- Carries sensors and charging contacts under the front end of a mobile robot's steel chassis plate; 10 a year.
- Datum: the plate's underside at its front edge, on the centreline.
- Camera behind the front: body 104 × 24 mm, two M4 threads at ±45, 27 mm down. It needs a clear view of 70 × 18 mm.
- Charging block on the front: screws M4 at ±40, 69 mm down, with a 6 mm cable from its middle.
- Plastic skirt on the front: M4 screws at ±72, 23 and 67 mm down.
- Four ultrasonic sensors with M12 barrels look sideways, two each way, 72 mm back, 66 and 92 mm down.
- Casters sweep to within 101 mm of the centreline. Nothing may hang lower than 120 mm.
- Load: the robot pushes the block against its dock with 350 N.

Front and side sensors need three upright faces, which one folded U gives. It is cut by laser from 4 mm S235 with its windows, folded, and then tapped. Steel lets it be welded to the chassis and coated with it.

The U is 196 mm wide, inside the casters' sweep, and 110 mm high. Its front stands flush with the plate's edge.

The legs run 89 mm back. They hold the side sensors and brace the front against the dock: 350 N × 69 mm = 24 N·m at the weld, and 2 × 4 × 89² / 6 = 10 560 mm³ of section gives about 2 MPa.

Skirt and charging block screw into M4 threads in the sheet, since their screws come from outside. The camera has threads of its own, so its holes are plain. Sensors pass through 12.3 mm holes and are held by nuts. A 12 mm hole behind the block takes its cable.

CAD program (CadQuery, mm):

```python
"""End bracket. The origin is on the floor under the chassis's middle, with z up and the front toward -x; the brief's datum is at (-434, 0, 160)."""

import cadquery as cq

FAR = 600  # reach of a cut that goes through everything
CLEAR = {2: 2.4, 3: 3.4, 4: 4.5, 5: 5.5, 6: 6.6, 8: 9, 10: 11, 12: 13.5}


def corners(x, y):
    return [(x, y), (-x, y), (-x, -y), (x, -y)]


CHASSIS_Z = 160
CHASSIS_X = 434
STEEL = 4
BRACKET_Y, BRACKET_BACKS, BRACKET_Z, BRACKET_MIDDLE, BRACKET_SCREWS, SONAR_X, SONAR_Z = 98, (345, 390), 50, 115, corners(72, 22), 362, (68, 94)
BRACKET_FACE = cq.Plane(origin=(-CHASSIS_X, 0, BRACKET_MIDDLE), xDir=(0, -1, 0), normal=(-1, 0, 0))
CAMERA_WINDOW, CAMERA_SCREWS, PAD_SCREWS = (70, 18), [(-45, 18), (45, 18)], [(-40, -24), (40, -24)]


def bracket_body(back):
    def block(inset, radius):
        return (
            cq.Workplane("XY", origin=(-CHASSIS_X + inset, 0, BRACKET_Z))
            .box(CHASSIS_X - inset - back, 2 * (BRACKET_Y - inset), CHASSIS_Z - BRACKET_Z, centered=(False, True, False))
            .edges("|Z and <X")
            .fillet(radius)
        )

    return block(0, 2 * STEEL).cut(block(STEEL, STEEL))


tapped = True

sonar_holes = (
    cq.Workplane("XZ")
    .pushPoints([(-SONAR_X, z) for z in SONAR_Z])
    .circle(6.15)
    .extrude(FAR, both=True)
)
camera_window = (
    cq.Workplane(BRACKET_FACE)
    .center(0, CAMERA_SCREWS[0][1])
    .rect(*CAMERA_WINDOW)
    .extrude(-STEEL)
    .edges("|X")
    .fillet(4)
)
camera_holes = cq.Workplane(BRACKET_FACE).pushPoints(CAMERA_SCREWS).circle(CLEAR[4] / 2).extrude(-STEEL)
pad_hole = cq.Workplane(BRACKET_FACE).center(0, PAD_SCREWS[0][1]).circle(6).extrude(-STEEL)

bracket = (
    bracket_body(BRACKET_BACKS[0])
    .cut(sonar_holes)
    .cut(camera_window)
    .cut(camera_holes)
    .cut(pad_hole)
)
if tapped:
    bracket = bracket.cut(
        cq.Workplane(BRACKET_FACE).pushPoints(BRACKET_SCREWS + PAD_SCREWS).circle(4 / 2).extrude(-STEEL)
    )

result = bracket
```
